A grab's jaw cylinder needs its rod, 120 a year. It joins the piston to a screwed eye and slides through an iron gland with a 50 mm bore.

Datum: the piston face on the gland side.
- The piston is 40 mm long with a 31 mm bore. A counterbore in its near face, 35 mm across and 3.3 mm deep, holds an O-ring that seals on the rod. A 14 mm deep recess in its far face takes an M30 × 2 lock nut, 32.6 mm high.
- Fully retracted, the gland's wiper lip ends 288 mm from the datum. The eye must not touch it. The cylinder's base then lies 65 mm from the datum on the other side, and the rod must not touch that either.
- The eye has an M30 × 2 thread, 37.5 mm deep, and its end face butts on the rod.
- Push is up to 210 kN and pull up to 110 kN.
- Eye to eye, the extended cylinder is 698 mm.
- The rod is exposed to grit, rain and knocks from stone.

Grit and knocks call for a hard skin on a tough core. The rod is tempered 42CrMo4, induction hardened, ground and hard chromed on its sliding length.

That length is 290 mm between shoulders, which keeps the eye 2 mm off the wiper when retracted. The diameter is 49.92 mm, a running fit in the gland. At a slenderness of 56 the rod is too stout for Euler's formula. By Johnson's, with a yield point of 650 MPa, buckling over 698 mm would need about 960 kN, so push does not govern.

Pull does. Each M30 × 2 thread ends in a round-floored relief of 27 mm diameter, where 110 kN gives 192 MPa.

The piston end is a 62 mm spigot, which stays 3 mm off the cylinder's base when retracted: a plain seat of 30.96 mm for the piston, then 35 mm of thread for the nut. The eye end has a 34 mm stud, shorter than its hole, so the eye tightens on the shoulder and the push bypasses the thread.

CAD program (CadQuery, mm):

```python
"""Piston rod, along z from the free end of its spigot; the brief's datum lies at z = 62, and the eye's end points to +z."""

import cadquery as cq

M30_FINE = (30, 2, 28)
ROD_D = 50
SPIGOT_D, SPIGOT_L, ROD_BAR, STUD_L, ROD_RELIEF_W = 31, 62, 290, 34, 5
PISTON_L = 40
PISTON_RECESS = (64, 14)


def relief(z, width, floor):
    """A relief groove with a round floor."""
    return (
        cq.Workplane("XZ")
        .moveTo(floor / 2 + width, z + width / 2)
        .slot2D(2 * width, width)
        .revolve(360, (0, 0, 0), (0, 1, 0))
    )


ROD_SHOULDER, ROD_L, ROD_THREAD_L = SPIGOT_L + ROD_BAR, SPIGOT_L + ROD_BAR + STUD_L, SPIGOT_L - PISTON_L + PISTON_RECESS[1] - 1
ROD_RELIEFS = [(z, ROD_RELIEF_W, M30_FINE[0] - 3) for z in (ROD_THREAD_L, ROD_SHOULDER)]

THREAD_R, SPIGOT_R, ROD_R = M30_FINE[0] / 2, SPIGOT_D / 2 - 0.02, ROD_D / 2 - 0.04
CHAMFER, FILLET = 1.5, 0.8

rod = (
    cq.Workplane("XZ")
    .moveTo(0, 0)
    # threaded end and spigot
    .lineTo(THREAD_R - CHAMFER, 0)
    .lineTo(THREAD_R, CHAMFER)
    .lineTo(THREAD_R, ROD_THREAD_L + ROD_RELIEF_W)
    .lineTo(SPIGOT_R, ROD_THREAD_L + ROD_RELIEF_W + 1.5)
    .lineTo(SPIGOT_R, SPIGOT_L - FILLET)
    .tangentArcPoint((SPIGOT_R + FILLET, SPIGOT_L), relative=False)
    # bar
    .lineTo(ROD_R - CHAMFER, SPIGOT_L)
    .lineTo(ROD_R, SPIGOT_L + CHAMFER)
    .lineTo(ROD_R, ROD_SHOULDER - CHAMFER)
    .lineTo(ROD_R - CHAMFER, ROD_SHOULDER)
    # stud
    .lineTo(THREAD_R, ROD_SHOULDER)
    .lineTo(THREAD_R, ROD_L - CHAMFER)
    .lineTo(THREAD_R - CHAMFER, ROD_L)
    .lineTo(0, ROD_L)
    .close()
    .revolve(360, (0, 0, 0), (0, 1, 0))
)
for size in ROD_RELIEFS:
    rod = rod.cut(relief(*size))

result = rod
```
